A robot's upper arm swings in a fork: a gear locates it on the right, and this part carries it on the left. Measured outwards from the arm's middle, the arm's ball bearing, 90 mm bore, lies from 34.5 to 47.5 mm and must stay free to shift axially; the fork's cheek has a 94 mm bore from 49 to 57 mm, then a 110 mm seat with twelve M4 threads on a 102 mm circle. The two sides of the fork may be slightly out of line. The motor's rear end and moving cables pass through the middle, inside a plastic liner of 85 mm outside diameter that snaps in from the left and hooks behind the inner end. Expect up to 1.35 kN across the axis; make 400 a year.

A flanged, hollow journal joins bearing and cheek and leaves the middle open. The liner sets the bore at 85 mm and the bearing the outside at 89.98 mm, so the wall is about 2.5 mm. That is enough. So short a ring doesn't bend as a beam; its wall bends locally where the balls press. The most loaded ball takes about five times an even share, so 1.35 kN round the journal's 283 mm peaks at 24 N per mm. That acts 7.5 mm from the journal's root: 180 N·mm on each mm of the wall is about 170 MPa, even with no help from the rest of the ring, and 6061-T6 yields at about 275 MPa.

The journal runs 1 mm past the bearing before the step, so the bearing can float and never pushes against the gear.

For the fork's error, the flange is 0.4 mm smaller than its seat and the neck 0.5 mm smaller than its bore. The part centres on the bearing first and is then screwed down. The flange is 3 mm thick.

The inner end of the bore stays square, so that the liner's hook holds. 6061 tube is close to the final shape; I turn it and drill the twelve 4.5 mm holes on the mill.

The part in CadQuery (millimetres):

```python
"""Shoulder support."""

import cadquery as cq

LEAD = 0.5
SUPPORT_PLAY = 0.4
SUPPORT_FLOAT = 1
CLEARANCE = {2.5: 2.9, 3: 3.4, 4: 4.5, 5: 5.5, 8: 9, 10: 11}

# strain wave unit
GEAR_D = 110
SPLINE_D = 86
THREAD = 4
OUTER_CIRCLE = 102
OUTER_COUNT = 12
CLOCK = 17  # angle of the first outer screw, in degrees

JOURNAL, WIDTH = 90, 13  # bearing 6818
SEAL_SECTION = 4
CHEEK_SEAT = 57
BARREL_HALF = 47.5
SUPPORT_FLANGE = 3
BORE = 85


def side_support_profile():
    """A flanged hollow journal in the left cheek; z is the distance from the middle of the arm."""
    start, shoulder = BARREL_HALF - WIDTH, BARREL_HALF + SUPPORT_FLOAT
    face = CHEEK_SEAT + SUPPORT_FLANGE
    bore_r = BORE / 2
    journal_r = (JOURNAL - 0.02) / 2
    neck_r = (SPLINE_D + 2 * SEAL_SECTION - 0.5) / 2
    flange_r = (GEAR_D - SUPPORT_PLAY) / 2
    return [
        (bore_r, start),
        (journal_r - 0.8, start),
        (journal_r, start + 0.8),
        (journal_r, shoulder),
        (neck_r - LEAD, shoulder),
        (neck_r, shoulder + LEAD),
        (neck_r, CHEEK_SEAT),
        (flange_r - LEAD, CHEEK_SEAT),
        (flange_r, CHEEK_SEAT + LEAD),
        (flange_r, face - LEAD),
        (flange_r - LEAD, face),
        (bore_r + 1.5, face),
        (bore_r, face - 1.5),
    ]


def make_shoulder_support():
    return (
        cq.Workplane("XZ")
        .polyline(side_support_profile())
        .close()
        .revolve(360, (0, 0), (0, 1))
        # flange screws
        .faces(">Z")
        .workplane(origin=(0, 0, CHEEK_SEAT + SUPPORT_FLANGE))
        .polarArray(OUTER_CIRCLE / 2, CLOCK, 360, OUTER_COUNT)
        .hole(CLEARANCE[THREAD])
    )


result = make_shoulder_support()
```
